- Lit key with which a technician signs a drive off before pulling its tray.
- Position is measured from the back of the housing's face, on the key's axis.
- Housing: face 1.7 thick, opening 6.1 wide × 10.3 high at its back and flaring forward; room behind it 8.1 wide × 11.6 high.
- Tact switch: plunger 1.9 across, its top 9.2 behind the datum; 2 N, travel 0.25. The body is 4.2 wide and 2.8 high.
- The switch must never be held down by the build-up of tolerances.
- A green lamp on the board beside the switch must light the key, which looks black when off.
- Finger force up to 10 N; the key must stay in when the tray is turned over.
- Flame class V-0. Quantity: 200,000 a year.

One piece of smoked PC V0 is key, plunger and light guide at once: dark when off, and clear enough for the lamp.

A stem 9.0 long leads from the key to the switch and stops 0.2 short of it. That gap absorbs the tolerances, so the whole stroke is 0.2 + 0.25 = 0.45. The stem is only 1.3 wide but 6.2 high, so its tip reaches 1.6 past the switch body above and below, where it can pick up light.

With so short a stroke the key needs to stand only 0.2 proud. It measures 5.8 × 10, with 0.15 of play each side at the back of the opening.

Two legs, 7.8 wide and 8 long, guide it in the room with the same play. They overlap the opening above, below and at both sides, and so keep the key in. They do not reach the board: the switch itself ends the stroke and takes the full 10 N, which its rating has to allow.

CAD program (CadQuery, mm):

```python
"""Power button. Its stem presses the switch, and leads the light of the power lamp to its face."""

import math

import cadquery as cq

DRAFT = 0.6
FACE_Y = -15.7
FACE_WALL = 1.7
SEAT_Y = -2.9
INNER_Y = FACE_Y + FACE_WALL
ROOM_H = 11.6
POWER_W = 5.8
POWER_PROUD = 0.2
KEY_H, KEY_R, PLAY = 10, 0.6, 0.15
POWER_LEG_W = 7.8
POWER_LEG_L = 8
LEG_T = 1.3
LEG_LEAD = 0.4
STEM_H = 6.2
GATE_W, GATE_L, GATE_SUNK, GATE_DRAFT = 3, 1.2, 0.4, 5  # a pocket in each key's leg keeps the gate's stub off the housing
SWITCH_H = 1.9
STEM_GAP = 0.2  # the power button's stem stands clear of the switch
SLIDING_H = ROOM_H - 2 * PLAY


def drafted_bar(width, height, length, draft):
    """Bar from z = 0 along z, narrowing by the draft on all four sides."""
    inset = abs(length) * math.tan(math.radians(draft))
    return (
        cq.Workplane("XY")
        .rect(width, height)
        .workplane(offset=length)
        .rect(width - 2 * inset, height - 2 * inset)
        .loft(combine=True)
    )


def gate_pocket(length):
    """Pocket at the root of a key's upper leg, from its floor outward."""
    return drafted_bar(GATE_W, length, GATE_L, -GATE_DRAFT).translate(
        (0, SLIDING_H / 2 - GATE_SUNK + length / 2, -GATE_L)
    )


def make_key(width, proud, leg_width, reach):
    """Key in the housing's face; z = 0 lies behind that face. Two legs keep it in and guide it."""
    key = (
        cq.Workplane("XY")
        .rect(width, KEY_H)
        .extrude(FACE_WALL + proud)
        .edges("|Z")
        .fillet(KEY_R)
        .faces(">Z")
        .edges()
        .chamfer(0.3)
    )
    leg = (
        drafted_bar(leg_width, LEG_T, -reach, DRAFT)
        .faces("<Z")
        .edges("<Y")
        .chamfer(LEG_LEAD)
        .translate((0, (SLIDING_H - LEG_T) / 2, 0))
    )
    return key.union(leg).union(leg.mirror("XZ")).cut(gate_pocket(2 * GATE_SUNK))


stem = drafted_bar(LEG_T, STEM_H, INNER_Y - SEAT_Y + SWITCH_H + STEM_GAP, DRAFT)

result = make_key(POWER_W, POWER_PROUD, POWER_LEG_W, POWER_LEG_L).union(stem)
```
